Design the piece that joins a 6.35 × 4.35 mm PFA tube to a port in a PTFE block. Each product has two, so 6,000 a year.

Measure from the block's top face. The port is Rp 1/8, tapped 8.5 mm deep. Its 8.6 mm drilling is 10 mm deep and ends in a 118° cone, which leads into a 4.1 mm bore. The tube is held by a bought union nut and ferrule. The nut has an M12 × 1 thread, is 17 mm across flats, and when tight reaches from 10.5 to 25 mm, with its inner roof at 22 mm. The ferrule is 6 mm long and 9.6 mm across. Its nose tapers 15° per side to 7.6 mm and must be wedged shut on the tube.

The next port is 19 mm away and carries the same hardware. Photoresist and its solvents pass at 0.34 MPa. They must find no crevice to dry in, and no metal.

Resist must pass without a crevice, and the ferrule needs a smooth cone. PFA resists the solvents and, unlike PTFE, can be injection moulded with its threads. The mould's halves form hexagon and neck. One end core forms socket and cone without a seam, and another, which unscrews, forms the pipe thread and the nose below it.

The tube's end wedges in a socket that narrows from 6.5 to 6.3 mm. Above it a cone of 15° per side closes the ferrule. The 12 mm neck carries the M12 × 1 thread.

A taper thread would wedge and seal only over about the top 3 mm of this parallel port. The port is tapped 8.5 mm deep, so resist would reach about 5.5 mm of loose and open thread and could dry there. The thread is therefore a parallel G 1/8 that reaches 7 mm down, with a plain 8.4 mm nose below it that reaches 11.17 mm down. The nose's 116° tip presses on the port's 118° floor at the edge of the 4.7 mm passage and shuts the thread off. As that floor is a seat, the block's designer is asked to leave it smooth and to hold its angle within 1°. The hexagon stands 0.5 mm clear of the block, so it may stop at any angle, and the tip can be tightened again when the PTFE creeps. It is 16 mm across flats, with corners trimmed to 17.6 mm, so neighbours at 19 mm turn past each other. It is cored 3 mm deep from below to thin the thick section.

CAD program (CadQuery, mm):

```python
"""Tube fitting."""

import math
import cadquery as cq

PORT_D = 9.73
TUBE_D, TUBE_WALL = 6.35, 1  # 1/4 inch PFA tube
TAIL_L, TAIL_BORE = 7, 4.7  # parallel thread G 1/8, drawn plain; it presses the nose down and doesn't seal
NOSE_D, NOSE_L, TIP_ANGLE = 8.4, 11.17, 116  # the tip seals on the port's 118 degree floor, at the edge of the passage
HEX_AF = 16
HEX_Z = 0.5
HEX_TOP = 6.5
HEX_CORNERS = 1.1
EDGE = 0.5
CORED_D, CORED_TOP = 13, 3.5  # the hexagon is cored from below
NECK_D = 12
NECK_TOP = 18.5
TUBE_Z, TUBE_SEAT_D, THROAT_D = 10, 6.3, 6.5  # the tube's end wedges in its socket and leaves no crevice
CONE_ANGLE = 15
FERRULE_Z = 16
FERRULE_TIP_D = 7.6
TUBE_BORE = TUBE_D - 2 * TUBE_WALL
CONE_SLOPE = math.tan(math.radians(CONE_ANGLE))
CONE_MOUTH = FERRULE_TIP_D + 2 * (NECK_TOP - FERRULE_Z) * CONE_SLOPE
THROAT_Z = FERRULE_Z - (FERRULE_TIP_D - THROAT_D) / 2 / CONE_SLOPE
TIP_Z = (NOSE_D - TAIL_BORE) / 2 / math.tan(math.radians(TIP_ANGLE / 2)) - NOSE_L
FITTING_PASSAGE = [(TAIL_BORE, -NOSE_L), (TUBE_BORE, TUBE_Z)]
FITTING_SOCKET = [(TUBE_SEAT_D, TUBE_Z), (THROAT_D, THROAT_Z), (CONE_MOUTH, NECK_TOP)]


def half_section(*corners):
    """The section of a round piece, from (diameter, z)."""
    return cq.Workplane("XZ").polyline([(d / 2, z) for d, z in corners]).close()


def hexagon(across_flats, height):
    """A hexagon with a chamfer on top; its corners are rounded, so that neighbours turn past each other."""
    wide = across_flats * HEX_CORNERS
    outline = half_section((0, 0), (wide, 0), (wide, height - EDGE), (wide - 2 * EDGE, height), (0, height)).revolve()
    radius = across_flats / 2 / math.cos(math.radians(30))
    angles = [math.radians(a) for a in range(30, 390, 60)]
    return (
        cq.Workplane("XY")
        .polyline([(radius * math.cos(a), radius * math.sin(a)) for a in angles])
        .close()
        .extrude(height)
        .intersect(outline)
    )


def fitting_blank(across_flats, hex_z, hex_top, *neck):
    """Nose, pipe thread, hexagon and the neck's outline above it, without the passage."""
    return (
        half_section(
            (0, -NOSE_L), (TAIL_BORE, -NOSE_L), (NOSE_D, TIP_Z), (NOSE_D, -TAIL_L),
            (PORT_D - 2 * EDGE, -TAIL_L), (PORT_D, EDGE - TAIL_L), (PORT_D, hex_top), *neck
        )
        .revolve()
        .union(hexagon(across_flats, hex_top - hex_z).translate((0, 0, hex_z)))
    )


passage = half_section((0, -NOSE_L), *FITTING_PASSAGE, *FITTING_SOCKET, (0, NECK_TOP)).revolve()
coring = (
    half_section((PORT_D, HEX_Z), (CORED_D, HEX_Z), (CORED_D - 0.2, CORED_TOP), (PORT_D + 0.2, CORED_TOP))
    .revolve()
    .faces(">Z")
    .edges()
    .fillet(0.6)
)

result = (
    fitting_blank(HEX_AF, HEX_Z, HEX_TOP, (NECK_D, HEX_TOP), (NECK_D, NECK_TOP - EDGE), (NECK_D - 2 * EDGE, NECK_TOP), (0, NECK_TOP))
    .cut(passage)
    .cut(coring)
)
```
